This piece closes one side of a spraying aircraft's flat body against mist and dirt. It stands upright between two horizontal plates whose facing surfaces are 40 mm apart; the upper plate is 2.5 mm thick, the lower 4 mm. Each plate has two round-ended slots for it, 18.6 × 2.2 mm overall, centred 42 mm either side of the wall's middle, and nothing may stand out beyond the plates. Metal blocks at both ends leave 138.6 mm between them. The blocks must carry the plates' clamping force, not this piece. It sees only air pressure and handling, and 800 are needed a year.

The slots settle much of it: a sheet 2 mm thick with two tabs at each edge. I rout it from phenolic laminate, which is light, doesn't corrode in spray and needs no tooling.

The tabs are 16 mm wide, because a slot with round ends has only 18.6 − 2.2 = 16.4 mm of straight length. They reach 2.5 mm past each 40 mm face, flush with the upper plate and inside the lower one. Between the tabs the wall is 39.8 mm high, so the plates close on the metal blocks and not on it.

A router leaves a radius in an inside corner, which would hold the plate off. A 2.2 mm relief beside each tab removes it. At 138 mm long, the wall leaves 0.3 mm at each end.

Fitted dry, the wall wouldn't keep mist out. Each of the eight reliefs leaves an opening 2.2 mm wide and 1.2 mm high at the plate, the slots stay open for 1.3 mm at each end of a tab, and there are the narrow gaps round the edges and beside the tabs, which have 0.2 mm of play in the slots. I therefore have the wall sealed at assembly with neutral-cure silicone. The slots are filled before the tabs go in, and wiped flush with the plates' outer faces. Once the plates are screwed down, a 3 mm bead goes all round the wall's outer face, pressed into the reliefs and the gaps at the ends.

The model, in CadQuery:

```python
"""Side wall, drawn lying flat: x runs along it, y is up once it is fitted, and the origin is the middle of one face."""

import cadquery as cq

PLATE_T = 2.5
BODY_GAP = 40
WALL_T = 2
WALL_L = 138
TAB_AT = 42
TAB_L = 16
RELIEF_D = 2.2


def wall():
    edge_y = (BODY_GAP - 0.2) / 2
    tab_y = BODY_GAP / 2 + PLATE_T
    relief_r = RELIEF_D / 2

    plate = cq.Workplane("XY").moveTo(-WALL_L / 2, edge_y)
    # Along the top edge to the right, then back along the bottom edge
    for t in (1, -1):
        for x in (-t * TAB_AT, t * TAB_AT):
            near = x - t * TAB_L / 2
            far = x + t * TAB_L / 2
            # Reliefs let the plates seat beside the tabs; silicone fills them at assembly
            plate = (
                plate.lineTo(near - t * RELIEF_D, t * edge_y)
                .threePointArc((near - t * relief_r, t * (edge_y - relief_r)), (near, t * edge_y))
                .lineTo(near, t * tab_y)
                .lineTo(far, t * tab_y)
                .lineTo(far, t * edge_y)
                .threePointArc((far + t * relief_r, t * (edge_y - relief_r)), (far + t * RELIEF_D, t * edge_y))
            )
        plate = plate.lineTo(t * WALL_L / 2, t * edge_y).lineTo(t * WALL_L / 2, -t * edge_y)
    return plate.close().extrude(WALL_T)


result = wall()
```
